Design the housing in which one wing of a drone pivots. Each craft has two, so twenty a year.

Datum: the wing's pivot line X, at mid-housing; Z up, +X toward the wing.
- Two flanged bearings, 14 mm outside, 4 mm wide overall, flange 15.6 × 0.8 mm. The flanges' outer faces are 23.6 mm apart.
- Below: a shelf at Z −6.5, 32 mm deep in Y, with a groove along X. The groove is 2.7 mm deep and 11 mm wide at its floor, with 45° flanks. M3 threads at Y ±11.5.
- Above: a flat plate at Z 9, clamped by the same screws.
- Two 3 mm steel stop pins stand out 4 mm toward −X, at Y ±10.65, Z 5. One may take 120 N sideways.
- Loads: 68 N on the outer bearing and 60 N on the inner, in opposite senses; 200 N outward as proof.

Two bearings on one shaft must be in line, and a print alone won't promise that. So I print the block in PETG with its bore upright, which makes the seats round, and ream straight through to 13.97 mm. Both seats then share one axis and grip the 14 mm rings.

The block is 22 mm long. With the two 0.8 mm flanges on its end faces, that gives the 23.6 mm asked for. The inner flange bears on the inner face, so the 200 N pull presses plastic and doesn't rely on the press fit.

A keel 2.5 mm deep with 45° flanks locates the block in the shelf's groove and leaves 2 mm of wall below the bore. The M3 holes have 2.8 mm of wall to the bore. The pin holes are 3.05 mm across and 6 mm deep, for glue, and are drilled to size. Eight perimeters put solid plastic round every hole.

CAD program (CadQuery, mm):

```python
"""Pivot block. Origin on the pivot line, in the middle of the block."""

import math
import cadquery as cq

BLOCK_W = 22
BLOCK_D = 32
BLOCK_TOP, SHELF_TOP, KEEL_Z, KEEL_W = 9, -6.5, -9, 11                      # the keel locates it in the shelf
BLOCK_SCREW_Y = 11.5
BLOCK_RIB_W, BLOCK_RECESS_W, BLOCK_RECESS_DEPTH = 5, 7, 2
BEARING_SEAT = 13.97
STOP_R, STOP_ANGLE = 11.75, 115                                             # the pins' place, from straight down
STOP_PIN_DEPTH = 6
STOP_PIN_HOLE = 3.05
M3_CLEAR = 3.4


def polar(radius, angle):
    return radius * math.cos(math.radians(angle)), radius * math.sin(math.radians(angle))


def keel(play=0.0):
    """Section of the pivot block's keel as (y, z)."""
    flank = KEEL_W / 2 + SHELF_TOP - KEEL_Z + play
    return [(-flank, SHELF_TOP), (-KEEL_W / 2, KEEL_Z - play), (KEEL_W / 2, KEEL_Z - play), (flank, SHELF_TOP)]


def stop_pins():
    """Their places as (y, z)."""
    return [polar(STOP_R, side * STOP_ANGLE - 90) for side in (-1, 1)]


ends, lead_in = BLOCK_W / 2, 0.3
seat = BEARING_SEAT / 2
bearing_seat = (
    cq.Workplane("XY")
    .polyline([(-ends, 0), (ends, 0), (ends, seat + lead_in), (ends - lead_in, seat), (lead_in - ends, seat), (-ends, seat + lead_in)])
    .close()
    .revolve(360, (0, 0, 0), (1, 0, 0))
)

near, far, face, deep = BLOCK_RIB_W / 2, BLOCK_RIB_W / 2 + BLOCK_RECESS_W, BLOCK_D / 2, BLOCK_RECESS_DEPTH
recesses = (
    cq.Workplane("XY", origin=(0, 0, SHELF_TOP))
    .polyline([(near, face), (near + deep, face - deep), (far - deep, face - deep), (far, face)])
    .close()
    .extrude(-SHELF_TOP)
    .mirror("YZ", union=True)
    .mirror("XZ", union=True)
)

block = (
    cq.Workplane("YZ")
    .polyline([(-face, BLOCK_TOP), (-face, SHELF_TOP), *keel(), (face, SHELF_TOP), (face, BLOCK_TOP)])
    .close()
    .extrude(BLOCK_W / 2, both=True)
    .cut(bearing_seat)
    .cut(recesses)
    .copyWorkplane(cq.Workplane("XY", origin=(0, 0, BLOCK_TOP)))
    .pushPoints([(0, BLOCK_SCREW_Y), (0, -BLOCK_SCREW_Y)])
    .hole(M3_CLEAR)
    .copyWorkplane(cq.Workplane("YZ", origin=(-ends, 0, 0)))
    .pushPoints(stop_pins())
    .circle(STOP_PIN_HOLE / 2)
    .cutBlind(STOP_PIN_DEPTH)
)

result = block
```
